- What it does: fixed to a robot's lower arm, it strikes a crash block at either end of the shoulder's travel.
- Datum: shoulder axis, and the arm's pad, milled flat, 93 mm radially by 109 mm, centred 304 mm from the axis.
- Crash blocks: 70 mm radially by 44 mm high, centred at 310 mm radius and 65 mm above the pad. Their faces lie in planes through the axis, and have a 3 mm chamfer all round and a 20 mm screw hole in the middle.
- At each end of travel the block's face stands 11° from the dog's middle. Contact must come 1° later.
- The column runs 87 mm above the pad.
- A strike gives 120 kN on one face. The dog must survive it and stay in place.
- 200 a year; wet hall.

Contact 1° past an 11° gap fixes the dog's half angle at 10°. Its two faces point at the axis, so each meets its block flat, over 61 mm of the 64 mm between the block's chamfers.

At 84 mm high it covers all but 3 mm of the block and still clears the column by 3 mm. The force acts 65 mm above the pad and tips the dog with 120 × 0.065 = 7.8 kN m. Its heel is the pad's edge, which the dog's outer corners overhang by 6 mm. Four M16 screws at 36 × 48 mm hold it down: the pair farthest from the heel sees about 43 kN a screw. A 25 mm dowel in the middle takes the shear, 120,000 / 491 = 244 MPa if friction gave nothing.

Milled from 7075 the wedge weighs under 2 kg, about a third of a steel one, and the face pressure, 120,000 / (61 × 38 − 314) = 60 MPa with the block's screw hole taken off, is far below its strength. It is anodised against the wet.

The part in build123d (millimetres):

```python
"""Stop dog."""

from collections import namedtuple
from math import radians, tan
from build123d import *

STOCK = 3
CLEAR = {3: 3.4, 4: 4.5, 5: 5.5, 6: 6.6, 8: 9, 10: 11, 12: 13.5, 16: 17.5, 20: 22, 24: 25}
SINK = {5: 10, 6: 11, 8: 15, 10: 18, 12: 20, 16: 25}
WASHER_SINK = 33
Dog = namedtuple("Dog", "radius angle half thick high screw pitch dowel overrun")  # half: degrees from its middle to either striking face
DOWEL_LONG = 40
SHOULDER_DOG = Dog(310, -62, 10, 70, 84, 16, (36, 48), 25, 1)


def corners(long, wide):
    return [(sx * long / 2, sy * wide / 2) for sx in (1, -1) for sy in (1, -1)]


def half_section(*points):
    """A turned outline of (radius, z) points, to revolve about Z."""
    with BuildSketch(Plane.XZ) as sketch:
        Polygon(*points, align=None)
    return sketch.sketch


def outline(*points):
    """A polygon of (x, y, corner radius) points, anticlockwise."""
    with BuildSketch() as sketch:
        Polygon(*[point[:2] for point in points], align=None)
        for x, y, radius in points:
            if radius:
                fillet(sketch.vertices().sort_by_distance((x, y, 0))[0], radius)
    return sketch.sketch


class Datum(namedtuple("Datum", "z way frame", defaults=(1, Plane.XY))):
    """A machined level of a frame; the metal lies behind it, and way says where the tool comes from."""

    def at(self, spot=(0, 0), lift=0):
        return Plane(self.frame.from_local_coords((*spot, self.z + self.way * lift)), self.frame.x_dir, self.frame.z_dir * self.way)


class Round:
    def cutters(self):
        with BuildPart() as cutter:
            revolve(half_section(*self.profile()), Axis.Z)
        return [self.datum.at(spot).location * cutter.part for spot in self.spots]


class Drilled(namedtuple("Drilled", "datum spots d deep through reamed", defaults=(True, False)), Round):
    def profile(self):
        floor = -self.deep - (STOCK + 1) * self.through
        return (0, floor), (self.d / 2, floor), (self.d / 2, 0.2), (0, 0.2)


class Sunk(namedtuple("Sunk", "datum spots screw deep sink washer", defaults=(False,)), Round):
    """Clearance holes with counterbores for cap screws."""

    @property
    def wide(self):
        return WASHER_SINK if self.washer else SINK[self.screw]

    def profile(self):
        hole, head, floor = CLEAR[self.screw] / 2, self.wide / 2, -self.deep - STOCK - 1
        return (0, floor), (hole, floor), (hole, -self.sink), (head, -self.sink), (head, 0.2), (0, 0.2)


def cutters(features):
    return [cutter for feature in features.values() for cutter in feature.cutters()]


def dowel_seat(datum, spot, d, deep=DOWEL_LONG / 2 + 1):
    return Drilled(datum, [spot], d, deep, False, True)


def dog_spots(dog):
    return sorted({(dog.radius + x, y) for x, y in corners(*dog.pitch)})


def dog_cuts(dog):
    return {"screws": Sunk(Datum(dog.high), dog_spots(dog), dog.screw, dog.high, dog.screw + 1), "dowel": dowel_seat(Datum(0, -1), (dog.radius, 0), dog.dowel)}


def dog_outline(dog):
    """A wedge whose striking faces point at the joint's axis, so that they meet a buffer flat."""
    inner, outer, slope = dog.radius - dog.thick / 2, dog.radius + dog.thick / 2, tan(radians(dog.half))
    return outline((inner, -inner * slope, 2), (outer, -outer * slope, 2), (outer, outer * slope, 2), (inner, inner * slope, 2))


head = []
dog = SHOULDER_DOG
cuts = dog_cuts(SHOULDER_DOG)

with BuildPart() as block:
    extrude(dog_outline(dog), amount=dog.high)
    add(cutters(cuts), mode=Mode.SUBTRACT)

result = block.part
```
